- Covers the top of a drill that stands up through a rover's aluminium roof, and houses a 2.4 GHz aerial.
- Datum: drill's centre on the roof; x across, y aft, mm.
- Drill: within x ±27, y −30 to 37, with gears up to 61 above the roof.
- Aerial: strip 40 x 14, glued inside the front wall at height 40.
- Roof: half-width 45.4; M2.5 threads below it at (±42, ±48).
- A lidar stand straddles the cover: legs from x = ±31.5 outward and a crossbar 65 above the roof, both at y −34 to −28. Its feet, 2.5 high, lie on the roof from x = ±31.5 to ±45.4, y −41 to −28.
- Dust outside; no load but handling.
- Five a year.

The aerial needs a cover that radio passes, so metal is out. At five a year a mould would not pay; PA12 printed in powder needs none and is tough at 2 mm.

Height is the tight size. The gears reach 61 mm and the crossbar is at 65. A box 64.4 mm high with a 2 mm top has its ceiling at 62.4. That leaves 1.4 mm over the gears and 0.6 mm under the bar, so the stand never rests on the box.

Outside it is 61 x 89 mm, which leaves 1 mm to each leg and 1.5 mm to the drill's sides. A 2 mm flange, 90 mm wide, spreads to the screws in front of and behind the box. Its 3.1 mm holes allow for the print's tolerance.

The stand's feet must sit on the roof itself, so the flange is cut away round them with 0.6 mm to spare. The vertical corners are rounded to 3 mm and the top edge to 1.5 mm.

The model, in build123d:

```python
"""Roof box."""

from functools import cache
from build123d import *

def pairs(*points):
    """Each point and its twin across x = 0."""
    return [(side * x, *rest) for x, *rest in points for side in ((1, -1) if x else (1,))]


ROOF_SCREW_X = 42
BOX_ROWS = (22, 118)
PORTAL_ROW = 33
BOX_X, BOX_Y, BOX_H, BOX_WALL = 30.5, (26, 115), 64.4, 2  # it stands clear under the lidar stand's crossbar
PORTAL_Y = 39
DRILL_Y = 70
CUT = Mode.SUBTRACT


def outline(points, radius=0, plane=Plane.XY):
    """A polygon with rounded corners; a third number gives a corner its own radius."""
    if sum(a[0] * b[1] - a[1] * b[0] for a, b in zip(points, [*points[1:], points[0]])) < 0:
        points = points[::-1]
    with BuildSketch(plane, mode=Mode.PRIVATE) as sketch:
        Polygon(*(p[:2] for p in points), align=None)
        for x, y, *own in points:
            if size := own[0] if own else radius:
                fillet(sketch.vertices().sort_by_distance((x, y, 0))[0], size)
    return sketch.sketch


def oblong(xs, ys, radius=0, plane=Plane.XY):
    return outline([(xs[0], ys[0]), (xs[1], ys[0]), (xs[1], ys[1]), (xs[0], ys[1])], radius, plane)


@cache
def make_roof_box():
    ys = [y - DRILL_Y for y in BOX_Y]
    with BuildPart() as box:
        extrude(oblong((-BOX_X, BOX_X), ys, 3), BOX_H)
        fillet(box.edges().group_by(Axis.Z)[-1], 1.5)
        extrude(oblong((-45, 45), (ys[0] - 7.5, ys[1] + 7), 2), BOX_WALL)
        extrude(oblong((BOX_WALL - BOX_X, BOX_X - BOX_WALL), (ys[0] + BOX_WALL, ys[1] - BOX_WALL), 1), BOX_H - BOX_WALL, mode=CUT)
        for side in (1, -1):  # room for the lidar stand's feet
            extrude(oblong((side * (BOX_X + 0.4), side * 46), (PORTAL_ROW - 4.6 - DRILL_Y, PORTAL_Y + 3.6 - DRILL_Y)), BOX_WALL, mode=CUT)
        with Locations(*pairs(*((ROOF_SCREW_X, y - DRILL_Y) for y in BOX_ROWS))):
            Hole(3.1 / 2)
    return box.part


result = make_roof_box()
```
